This part passes a robot joint's torque from its gear to the next casting. Datum: the casting's seat, z into the joint.

- Casting: 72 mm pilot bore; twelve M8 on a 100 mm circle from 15°, reaching in 12 mm; a 6 mm pin at 90°, 6 mm in.
- Lip seal for Ø130, z = 1.5 to 7.5.
- Bearing inner ring: 120 mm bore, z = 9 to 25. A separate plate, 64.4 mm bore, clamps it with twelve M5 on 108 mm from 0°, tips at z = 15.
- Gear cup: seat at z = 29, 38 mm bore, 5 mm floor, ten M8 (class 12.9) on 50 mm from 18°, tips at z = 12; also bonded to its seat.
- Cable tube, Ø35 outside and Ø32 inside, pressed in from behind up to z = 0.
- 841 Nm torque, 1,110 Nm tilt.
- Grease inside, mist outside.
- 800 a year.

Three rings of threads share a short part, so I choose 7075 for its strength. Tilt puts 4 × 1,110 / (12 × 0.1) = 3.7 kN on the worst casting screw. Peak torque asks 841 / (0.025 × 10) = 3.4 kN of grip at each gear screw. Friction carries it, not the shanks: tightened to about 28 kN, each screw holds 0.15 × 28 = 4.2 kN, and the bond doubles that. The 17 mm of thread is there for the 28 kN.

The bearing's seat is 120.01 mm, slightly tight. It ends at z = 23.5, so the inner ring stands 1.5 mm proud and the clamp plate presses on the ring, not on the flange. A 37.98 mm spigot centres the gear cup. The tube's seat is 34.96 mm, a press fit 21.5 mm long, against a lip at z = 0.

Seal track, bearing seat, spigot and tube seat are turned in one chucking, so they run true to each other. Bare aluminium would wear under the lip, so the track is hard anodised and polished; a 17° ramp leads the seal on.

The part in CadQuery (millimetres):

```python
"""Output flange 40. The flexspline is screwed straight to its boss. The seal's track, the main bearing's seat, the flexspline's spigot and the cable tube's seat are turned in one chucking.
The track is hard anodised to 450 HV and polished to Ra 0.3."""

import math
import cadquery as cq

SNUG = 0.02
SLIP = 0.04
PRESS = 0.04
PLAY = 0.2
LEAD_IN = 0.5
PITCH = {2: 0.4, 2.5: 0.45, 3: 0.5, 4: 0.7, 5: 0.8, 6: 1, 8: 1.25, 10: 1.5, 12: 1.75, 16: 2}
SCREW_LENGTHS = (4, 5, 6, 8, 10, 12, 14, 16, 18, 20, 22, 25, 30, 35, 40, 45, 50)
NOT_STOCKED = {(2.5, 20)}  # thread and length: too like the next length to tell apart at the bench, and that one serves
DRILL_POINT = 140

LINK_PILOT = 3
JOURNAL_FIT = 0.01
SEAL_RAMP = (1.2, 2)  # leads the output seal's lip on to its track: off the diameter, and length
LINK_PIN = 6

main_bore, main_w, nose, flange_d = 120, 16, 9, 130
clamp_pcd, clamp_screw, plate_t = 108, 5, 4
pilot_d, link_pcd, link_screw, link_count, link_t, dowel = 72, 100, 8, 12, 14, 6
boss_d, boss_t, boss_pcd, boss_screw, boss_count, boss_bore = 64, 5, 50, 8, 10, 38
tube_d, tube_bore = 35, 32

z_main_end = nose + main_w
z_flange_back = z_main_end - 1.5
z_cup = z_main_end + plate_t


def screw_length(thread, grip, engaged=1.35):
    return next(n for n in SCREW_LENGTHS if n >= grip + engaged * thread and (thread, n) not in NOT_STOCKED)


def tap_depth(thread, grip, engaged=1.35):
    """The tap goes two pitches past the screw's tip."""
    return math.ceil(screw_length(thread, grip, engaged) - grip + 2 * PITCH[thread])


def hole_body(d, depth, thread=0, thread_depth=0):
    """What drill and tap take out; a thread stands at its major diameter."""
    wide = thread or d
    points = [(0, 0.5), (wide / 2, 0.5)]
    if thread:
        points += [(thread / 2, -thread_depth), (d / 2, -thread_depth)]
    points += [(d / 2, -depth), (0, -depth - d / 2 / math.tan(math.radians(DRILL_POINT / 2)))]
    return cq.Workplane("XZ").polyline(points).close().revolve(360, (0, 0, 0), (0, 1, 0)).val()


def tapped(places, thread, depth):
    pitch = PITCH[thread]
    body = hole_body(thread - pitch, depth + 3 * pitch, thread, depth)
    return places.eachpoint(lambda place: body.moved(place), True)


def reamed(places, d, depth):
    body = hole_body(d, depth)
    return places.eachpoint(lambda place: body.moved(place), True)


back, pilot, spigot, end, seat = z_flange_back, pilot_d - SLIP, boss_bore - SNUG, z_cup + boss_t - 0.3, tube_d - PRESS
journal = main_bore + JOURNAL_FIT
tube_clear = tube_d + PLAY

# half section, from (radius, z)
section = [
    (tube_bore / 2, -LINK_PILOT + LEAD_IN),
    (tube_bore / 2 + LEAD_IN, -LINK_PILOT),
    (pilot / 2 - LEAD_IN, -LINK_PILOT),
    (pilot / 2, -LINK_PILOT + LEAD_IN),
    (pilot / 2, 0),
    ((flange_d - SEAL_RAMP[0]) / 2, 0),
    (flange_d / 2, SEAL_RAMP[1]),
    (flange_d / 2, nose),
    (journal / 2, nose),
    (journal / 2, back - LEAD_IN),
    (journal / 2 - LEAD_IN, back),
    (boss_d / 2, back),
    (boss_d / 2, z_cup - 0.3),
    (boss_d / 2 - 0.3, z_cup),
    (spigot / 2, z_cup),
    (spigot / 2, end - 0.3),
    (spigot / 2 - 0.3, end),
    (tube_clear / 2 + 0.3, end),
    (tube_clear / 2, end - 0.3),
    (tube_clear / 2, back - 1),
    (seat / 2, back - 2),
    (seat / 2, 0),
    (tube_bore / 2, 0),
]
flange = cq.Workplane("XZ").polyline(section).close().revolve(360, (0, 0, 0), (0, 1, 0))

link_face = cq.Plane(origin=(0, 0, 0), xDir=(-1, 0, 0), normal=(0, 0, -1))
link_screws = cq.Workplane(link_face).polarArray(link_pcd / 2, 180 / link_count, 360, link_count)
# The dowel that clocks a link on its output flange.
link_dowel = cq.Workplane(link_face).pushPoints([(0, link_pcd / 2)])
boss_screws = cq.Workplane("XY", origin=(0, 0, z_cup)).polarArray(boss_pcd / 2, 180 / boss_count, 360, boss_count)
# They hold the clamp plate's rim, and so carry the joint's tilting moment.
clamp_screws = cq.Workplane("XY", origin=(0, 0, back)).polarArray(clamp_pcd / 2, 0, 360, link_count)

result = (
    flange
    .cut(tapped(link_screws, link_screw, tap_depth(link_screw, link_t)))
    .cut(reamed(link_dowel, dowel, LINK_PIN))
    .cut(tapped(boss_screws, boss_screw, tap_depth(boss_screw, boss_t, engaged=2.1)))
    .cut(tapped(clamp_screws, clamp_screw, tap_depth(clamp_screw, z_cup - back)))
)
```
